Two parallel shafts 30 mm apart in a driven tool holder must turn at the same speed, and one gear design is to serve both, which makes 600 a year. Counting from the face that the gear is clamped against, each shaft offers a hexagon 14 mm across flats and 12 mm long, and beyond it come a clamping washer, 17.8 mm across and 4 mm thick, and a countersunk M5 screw; gear, washer and screw together have 18 mm of height, inside a round room of 34 mm. The pair carries 30 Nm at its peak and runs in grease at up to 6,000 rpm, with one gear 0.6 mm higher than the other.

Equal speed at 30 mm centres means two 30 mm pitch circles. Module 1.5 with 20 teeth gives that, and the 33 mm tip circle clears the 34 mm room.

The tooth force is 30 / 0.015 = 2,000 N. I use nearly all the height, 17 mm, of which 16.4 mm meshes. The pressure angle is 25 degrees for a thick root.

The washer would cost 4 mm of tooth width if it stood outside, so it sinks into an 18 mm recess in the gear's end. That leaves 13 mm of hexagon, 1 mm longer than the shaft's, so the washer always clamps the gear. From the hexagon's corners to the tooth roots there are 5 mm of steel.

The blank is turned from 16MnCr5 and hobbed with stock, then carburised. The hexagon is wire-cut after hardening, which is why it runs right through, and the flanks are ground last. The hexagon is turned 4.5 degrees to the teeth.

CAD program (CadQuery, mm):

```python
"""Offset gear. z = 0 is the end with the washer's recess; the face that the gear is clamped against lies at z = 17."""

from math import acos, cos, pi, radians, sin, tan
import cadquery as cq

GAP = 0.1
ROOT_R = 0.75  # in the hexagon's corners
PRESSURE_ANGLE = 25
BACKLASH = 0.06
SPUR_M = 1.5
SPUR_TEETH = 20
SPUR_W = 17
SPUR_HEX = 14
OFFSET, SPUR_PHASE = SPUR_M * SPUR_TEETH, 90 / SPUR_TEETH
WASHER_D, WASHER_T = 17.8, 4  # sunk in each offset gear, which it clamps to its shaft


def hex_hole(flats, radius, turn=0):
    hole = cq.Workplane().polygon(6, flats / cos(pi / 6)).extrude(SPUR_W)
    return hole.edges("|Z").fillet(radius).rotate((0, 0, 0), (0, 0, 1), turn)


pitch = OFFSET / 2
base, root, tip = pitch * cos(radians(PRESSURE_ANGLE)), pitch - 1.25 * SPUR_M, pitch + SPUR_M

def involute(r):
    return tan(acos(base / r)) - acos(base / r)

def point(r, side):
    turn = pi / SPUR_TEETH + side * ((pi + BACKLASH / SPUR_M) / 2 / SPUR_TEETH + involute(max(r, base)) - involute(pitch))
    return r * cos(turn), r * sin(turn)

flanks = [[point(r, side) for r in (base, base + 0.3, pitch, pitch + SPUR_M / 2, tip + 0.3)] for side in (-1, 1)]
gap = (
    cq.Workplane()
    .spline(flanks[0])
    .lineTo(*flanks[1][-1])
    .spline(flanks[1][-2::-1], includeCurrent=True)
    .threePointArc(point(root, 0), flanks[0][0])
    .close()
    .extrude(SPUR_W)
)
gaps = cq.Workplane().polarArray(0, 0, 360, SPUR_TEETH).eachpoint(lambda loc: gap.val().moved(loc))

gear = (
    cq.Workplane()
    .circle(tip)
    .extrude(SPUR_W)
    .cut(gaps)
    .cut(hex_hole(SPUR_HEX, ROOT_R, -SPUR_PHASE))
    .cut(cq.Workplane().circle(WASHER_D / 2 + GAP).extrude(WASHER_T))
)

result = gear
```
